Mains power enters a bench-top printer through this housing, which stands on the plywood board and is made twice a year. With the datum in the middle of its footprint, the rear (+y) wall takes a 230 V inlet module with a 47.5 × 27.5 mm cutout, screws 40 mm apart one above the other, a flange 50 mm high and tabs that reach 30 mm in; the right (+x) wall takes an M12 cable gland with a 17 mm nut. A separate 3 mm lid that follows the housing's outline carries a stop button on its axis at y −16, 16 mm thick below the lid and reaching 33 mm down from the lid's top, which people will strike by hand.

The housing holds mains wiring, so it is printed in flame-retardant ABS, standing on its floor, with one support in the inlet's window.

The inlet's flange sets the height: centred at z 33, it spans z 8 to 58 on a 62 mm wall. In depth, 76 mm leaves 16 mm between the inlet's tabs and the stop button's body, and 27 mm stays free below the button's contacts, enough to bend the wires. The width is 70 mm.

Walls are 3 mm, and the floor is 5 mm because wood screws hold it down through countersunk holes. The gland sits low, at z 18, where its nut still clears the floor by 3 mm.

Four corner posts, 8 mm across, take the lid's tapping screws. They run down to the floor, so a blow on the stop button goes straight into the board.

The part in build123d (millimetres):

```python
"""Mains box."""

from build123d import *

M3_CLEAR = 3.4
M4_CLEAR = 4.5
TAP_PILOT = 2.5
WOOD_HEAD = 8
EAR_T = 5
PLAY = 0.3  # on the diameter of the gland's hole
MAINS_W = 70
MAINS_D = 76
MAINS_H = 62
MAINS_WALL = 3
MAINS_POSTS = [(i * (MAINS_W / 2 - 5), j * (MAINS_D / 2 - 5)) for i in (-1, 1) for j in (-1, 1)]
MAINS_SCREWS = [(-20, -18), (16, -22)]
INLET_W = 47.5
INLET_H = 27.5
INLET_Z = 33
INLET_SCREW = 20
GLAND_Z = 18
CUT = Mode.SUBTRACT


def rod(d, z0, z1, at=((0, 0),), on=Plane.XY, mode=Mode.ADD):
    with Locations(*[on.location * Pos(x, y, (z0 + z1) / 2) for x, y in at]):
        Cylinder(d / 2, abs(z1 - z0), mode=mode)


def bore(d, z0, z1, at=((0, 0),), on=Plane.XY):
    rod(d, z0, z1, at, on, CUT)


def funnel(mouth, d, z, way, at=((0, 0),), on=Plane.XY):
    """A 90 degree countersink from the face at z, which looks along way."""
    deep = (mouth - d) / 2
    with Locations(*[on.location * Pos(x, y, z - way * deep / 2) for x, y in at]):
        Cone(*(d / 2, mouth / 2)[::way], deep, mode=CUT)


def wood_screw_holes(at):
    bore(M4_CLEAR, 0, EAR_T, at)
    funnel(WOOD_HEAD, M4_CLEAR, EAR_T, 1, at)


INLET = Plane((0, MAINS_D / 2, INLET_Z), (-1, 0, 0), (0, 1, 0))
INLET_HOLES = [(0, -INLET_SCREW), (0, INLET_SCREW)]
GLAND = Plane((MAINS_W / 2, -2, GLAND_Z), (0, 1, 0), (1, 0, 0))

with BuildPart() as box:
    with BuildSketch():
        RectangleRounded(MAINS_W, MAINS_D, 5)
    extrude(amount=MAINS_H)
    with BuildSketch(Plane.XY.offset(EAR_T)):
        Rectangle(MAINS_W - 2 * MAINS_WALL, MAINS_D - 2 * MAINS_WALL)
        with Locations(*MAINS_POSTS):
            Circle(4, mode=CUT)
    extrude(amount=MAINS_H, mode=CUT)
    bore(TAP_PILOT, MAINS_H - 11, MAINS_H, MAINS_POSTS)
    with BuildSketch(INLET):  # IEC 60320 C14 inlet with switch and fuse
        Rectangle(INLET_W, INLET_H)
    extrude(amount=-MAINS_WALL, mode=CUT)
    bore(M3_CLEAR, -MAINS_WALL, 0, INLET_HOLES, INLET)
    bore(12 + PLAY, -MAINS_WALL, 0, on=GLAND)
    wood_screw_holes(MAINS_SCREWS)

result = box.part
```
